A robot joint has a plastic service lid on an aluminium housing, and something must keep dust and splashing water out between them.

- The housing is a round barrel, 150 mm across, cut off at a slope of 14° to its square end. Its wall at this rim is about 2.9 to 3.6 mm thick.
- The lid is drawn down by four M3 screws onto hard pillars, which leave a gap of 2.0 mm, measured square to the rim.
- The lid is thin PP and must not bow between its screws.
- Plant fitters take the lid off now and then; the seal should stay on the housing.
- IP54, indoors, next to a warm motor.
- 6,000 a year.

Since hard pillars fix the gap, the seal only has to fill it with little force. Closed-cell EPDM foam does that without bowing a thin lid, and takes up the tolerances of casting and moulding. A solid rubber ring would need far more force for the same travel.

At 3 mm free thickness the foam is squeezed to 2.0 mm, about a third.

A round barrel cut at 14° has an oval rim, so the ring is an ellipse: 149.8 mm across and 149.8 / cos 14° = 154.4 mm long. It lies 0.1 mm inside the barrel's edge. The band is 3.1 mm wide, about as wide as the wall that carries it.

A steel-rule die cuts it from sheet in one stroke. An adhesive back keeps it on the housing when the lid comes off.

The model, in CadQuery:

```python
"""Large gasket."""

import math
import cadquery as cq

GASKET_T = 3
GASKET_W = 3.1

BARREL_R = 75  # barrel and branch
SLOPE = 14

r, stretch = BARREL_R - 0.1, 1 / math.cos(math.radians(SLOPE))
gasket = (
    cq.Workplane("XY")
    .ellipse(r * stretch, r)
    .ellipse((r - GASKET_W) * stretch, r - GASKET_W)
    .extrude(GASKET_T)
)

result = gasket
```
